A turning frame under a knitting head is fenced by six door leaves. This panel closes the sloping top of each left-hand leaf. Radii count from the machine's axis, heights from the floor.

- Foot: welded to a flat shelf, top face at 889 mm, at radius 1,160.
- Head: welded to a rolled 25 mm tube, centre at radius 760 and height 1,110. Near the meeting edge the tube bends outward with a 75 mm radius.
- Meeting edge: stay 4 mm short of the opening's middle plane.
- Leg edge: a sloping 25 mm tube runs 120 mm from the leg's middle plane, which stands at 60° to the opening's. A 2 mm gusset stands under the tube, in line with its centre, and the panel ends at the gusset's face, 121 mm from the leg's middle plane.
- Turning frame: its nearest part is a guard with its top at 805 mm, at radius 1,147; from there it reaches out to 1,300.

Operators watch the cloth through the panel, and need a handhold low down near the meeting edge. Air is full of lint. 360 a year.

Shelf and rail lie on two circles at different heights, so the surface between them is a cone, sloping at atan(221/400) = 29°. A cone unrolls flat. I laser-cut all openings in 2 mm DC01 sheet and then bend it.

For the view there are 132 square holes of 30 mm with 4 mm corners. They stand in straight columns on the blank, 40 mm apart both ways, which leaves bars of 10 mm. The handhold is a separate opening of 62 by 30 mm, about 180 mm up the slope from the shelf.

The head edge is cut to follow the rail's bend, and a notch at the leg side clears the sloping tube. Brushing breaks the cut edges.

The frame's guard passes about 130 mm behind the lowest holes. Holes of 50 mm wouldn't keep an arm out, and ISO 13857 asks for 850 mm behind squares of that size; up to 30 mm it asks for 120 mm. Finer holes would only catch more lint.

A handhold 46 mm high would need 850 mm too. In a slot up to 30 mm high and 65 mm long the thumb stops the hand, and 200 mm is enough. The guard stays about 205 mm away from this one.

Once round its bend, the rail's tube stands clear above the panel, so the cut ends there. Between the bend and the middle plane a tongue 38 mm wide runs on up to the head, and the meeting edge keeps its 4 mm all the way. Cut back along the tube, it would stand up to 38 mm from the plane and leave 76 mm between two closed leaves.

The model, in CadQuery:

```python
"""Left slope panel."""

from math import atan2, cos, degrees, hypot, sin, sqrt, tan
import cadquery as cq

LEGS = (60, -60, 180)  # the rear leg carries the drive
BED_Z1 = 1270
DOOR_TUBE = 25
DOOR_T = 2
MEET_X = 15
STILE_OFF = 120
WAIST_Z = 888
TOP_RAIL_Z = 1110
TOP_RAIL_R, CONE_FOOT_R = 760, 1160
TOP_RAIL_U = sqrt(TOP_RAIL_R ** 2 - STILE_OFF ** 2)
SHELF_TOP = WAIST_Z + DOOR_T / 2
CONE_SLOPE = atan2(TOP_RAIL_Z - SHELF_TOP, CONE_FOOT_R - TOP_RAIL_R)
MESH_CORNER = 4
VENT, VENT_PITCH, VENT_START, VENT_ARC = 30, (40, 40), 125, 1230  # on the flat blank: pitch down the slope and across; the lowest holes lie on the arc
# ISO 13857: the turning guard must stay 120 from square holes of 30, and 200 from a slot of 62 by 30
VENT_COLUMNS, HAND_HOLE, HAND_HOLE_AT = (8,) * 14 + (7, 6, 4, 2, 1), (62, 30), (1145, 52)
ORIGIN = (0, 0, 0)
UP = (0, 0, 1)
TILT = cq.Location(ORIGIN, (0, 1, 0), degrees(CONE_SLOPE))


def around(bearing, r=0, z=0, aside=0):
    return cq.Location(ORIGIN, UP, bearing - 90.0) * cq.Location((r, aside, z))


def on_cone(down, across):
    """Where a point of the flat blank, counted from its apex, lies on a door's sloping panel."""
    r = hypot(down, across) * cos(CONE_SLOPE)
    turn = degrees(atan2(across, down))
    z = SHELF_TOP + (CONE_FOOT_R - r) * tan(CONE_SLOPE)
    return around(turn / cos(CONE_SLOPE), r, z) * TILT * cq.Location(ORIGIN, UP, -turn)


def panel_windows(places, width, height):
    """Round-cornered holes through a panel, along the z axis of each place."""
    tool = cq.Workplane("XY").box(height, width, 20).edges("|Z").fillet(MESH_CORNER).val()
    return cq.Compound.makeCompound([tool.moved(place) for place in places])


def make_right_slope_panel():
    """Part of a cone; its holes stand in straight columns on the flat blank."""
    rise, run = sin(CONE_SLOPE), cos(CONE_SLOPE)
    top = (TOP_RAIL_R + DOOR_TUBE / 2 * run, TOP_RAIL_Z - DOOR_TUBE / 2 * rise)
    under = [top, (CONE_FOOT_R, SHELF_TOP)]
    columns = [(VENT_START + VENT_PITCH[1] * i, count) for i, count in enumerate(VENT_COLUMNS)]
    vents = [(sqrt(VENT_ARC ** 2 - v ** 2) - VENT_PITCH[0] * j, v) for v, count in columns for j in range(count)]

    panel = (
        cq.Workplane("XZ")
        .polyline(under + [(r + DOOR_T * rise, z + DOOR_T * run) for r, z in under[::-1]])
        .close()
        .revolve(LEGS[0], (0, 0, 0), (0, 1, 0))
        .rotate(ORIGIN, UP, -90)
    )

    # Cut off parallel to the opening's middle, and along the leg
    meet = MEET_X - 11
    off = STILE_OFF + DOOR_T / 2
    middle = cq.Workplane("XY").box(meet + 400, 1600, BED_Z1, centered=False).translate((-400, -1600, 0))
    leg = cq.Workplane("XY").box(1400, 400, BED_Z1, centered=(True, True, False))
    panel = panel.cut(middle).cut(cq.Workplane(obj=leg.val().moved(around(LEGS[0], 1000, 0, 200 - off))))

    # follows the top rail's bend, and leaves a tongue between it and the meeting edge
    bend = (
        cq.Workplane("XY")
        .polyline([(-100, -43), (16, -43), (11, -31), (-1, -14), (-15, 5), (-23, 22), (-31, 84), (-100, 84)])
        .close()
        .extrude(20, both=True)
    )
    panel = panel.cut(cq.Workplane(obj=bend.val().moved(on_cone(900, 85))))

    # clear of the sloping bar
    bar = cq.Workplane("XY").box(134, DOOR_TUBE + 2, 60)
    bar_place = around(LEGS[0], TOP_RAIL_U, TOP_RAIL_Z, -STILE_OFF) * TILT
    panel = panel.cut(cq.Workplane(obj=bar.val().moved(bar_place)))

    panel = panel.cut(panel_windows([on_cone(*HAND_HOLE_AT)], *HAND_HOLE))
    return panel.cut(panel_windows([on_cone(u, v) for u, v in vents], VENT, VENT))


result = make_right_slope_panel().mirror("YZ")
```
